Background: a stepper's step height is set by a knob in front of its post, whose screw pushes a fork behind the post. One part must carry the screw and guide the fork's stem.

Positions run along the common axis from the post's middle, rearward positive.

- The post is a 60 mm tube with 2.5 mm walls and a 24.1 mm hole through both, sloping 16 degrees.
- The knob's M10 × 1.5 screw enters from the front. Its tip works between −8 and +0.5 mm.
- A collar on the knob, 16.5 mm across, must meet a flat face at −42 mm.
- Behind the tip come a pin head, a bearing and the stem, all 15 mm across. The stem starts 8 mm behind the tip; it slides and swivels.
- The fork's back comes forward to 46 mm.
- The stem pushes forward on the screw with up to 8 kN.
- Yearly need: 50,000.

This part is a nut and a slide bearing on one axis, so I make both in one piece of 24 mm bar that fits the post's holes. S235 can be welded into both post walls, and turning cuts the thread and the bore in line.

The bar is 84 mm long, from −42 to +42 mm. The front face is where the knob's collar must stop; the rear end stays 4 mm clear of the fork at its lowest setting.

The front is tapped M10 for about 18 mm. With half of that cylinder as metal, 8 kN shears π × 9 × 18 / 2 = 254 mm² at about 31 MPa. Behind the thread, a 15.5 mm bore takes the pin, the bearing and the stem with 0.25 mm clearance all round. It is 64 mm long and holds at least 33 mm of the stem, more than twice the stem's diameter. The ends have 0.5 mm chamfers.

CAD program (FreeCAD, mm):

```python
"""Guide. z runs rearward from its front face, which lies at -42 mm from the post's middle."""

from math import radians, tan

import FreeCAD as App
import Part
from FreeCAD import Vector

BAR_D = 24
GUIDE_L = 84
GUIDE_TAP = 20
GUIDE_BORE = 15.5
POINT = tan(radians(31))  # a drill's point, per mm of radius

r, bore = BAR_D / 2, GUIDE_BORE / 2

profile = Part.makePolygon([
    Vector(5, 0, 0),
    Vector(r - 0.5, 0, 0),
    Vector(r, 0, 0.5),
    Vector(r, 0, GUIDE_L - 0.5),
    Vector(r - 0.5, 0, GUIDE_L),
    Vector(bore, 0, GUIDE_L),
    Vector(bore, 0, GUIDE_TAP),
    Vector(5, 0, GUIDE_TAP - (bore - 5) * POINT),
    Vector(5, 0, 0),
])

result = Part.Face(profile).revolve(Vector(0, 0, 0), Vector(0, 0, 1), 360)
Part.show(result)
```
